- Before opening a centrifuge by hand after a power failure, the user must see whether the rotor has stopped. This part is the outer window in the lid, above the rotor's axis.
- Heights are from the top of the steel lid plate, which has a 26 mm sight hole on the axis. A separate pane below the plate holds back fragments, so this part doesn't.
- The lid's plastic skin has a 36.4 mm hole on the same axis. Its outer surface there is about 32 mm up.
- The part meets both plate and skin. Spills on the lid must not get into the hollow between them.
- Room: the closed machine may reach 79 mm above the plate.
- Loads are a wiping hand and small knocks, in a room at about 23 °C. The cleaner is 70% ethanol.
- Yearly need: 3,000.

Polycarbonate is clear and takes knocks. Injection moulding makes window, tube and brim in one piece, so only its joints to plate and skin need sealing, with silicone.

- **Tube:** it stands on the lid plate and bridges the hollow under the skin. Its bore is 30 mm at the foot and 29.2 mm at the top, so it doesn't cover the 26 mm sight hole.
- **Wall:** bore and outside taper opposite ways for draft, so the wall grows from 2.6 mm at the foot to 3.3 mm under the brim. There the tube is 36 mm across, with 0.2 mm a side in the skin's hole.
- **Brim:** at 48 mm across it overlaps the skin by 5.8 mm all round, which covers the hole's edge and gives the sealant a land. Both show through the clear brim.
- **Top:** the window is 3 mm thick and stands 40 mm above the plate. From its flat centre the surface falls at about 36° to the brim's edge, so spills run off.

CAD program (build123d, mm):

```python
"""View port. z = 0 is the bench under the machine; the lid plate's top is at z = 321."""

from build123d import *

PLATE_T = 3
WALL = 3
LID_Z = 318
CROWN = 353
TOP = 361
PORT_D = 36


def outline(points):
    """A face through corners (x, y) or (x, y, radius)."""
    face = Face(Wire.make_polygon([p[:2] for p in points]))
    face = face if face.normal_at().Z > 0 else Face(Wire.make_polygon([p[:2] for p in points[::-1]]))
    for x, y, radius in (p for p in points if len(p) > 2):
        face = face.fillet_2d(radius, [face.vertices().sort_by_distance((x, y, 0))[0]])
    return face


PORT_ROOM = [(0, TOP - WALL), (PORT_D / 2 - 3.4, TOP - WALL, 1), (PORT_D / 2 - 3, LID_Z + PLATE_T)]
profile = PORT_ROOM + [(PORT_D / 2 - 0.4, LID_Z + PLATE_T), (PORT_D / 2, CROWN), (PORT_D / 2 + 6, CROWN), (PORT_D / 2 + 6, CROWN + 1.5), (PORT_D / 2 - 3, TOP, 3), (0, TOP)]

with BuildPart() as body:
    revolve(Plane.XZ * outline(profile), Axis.Z)

result = body.part
```
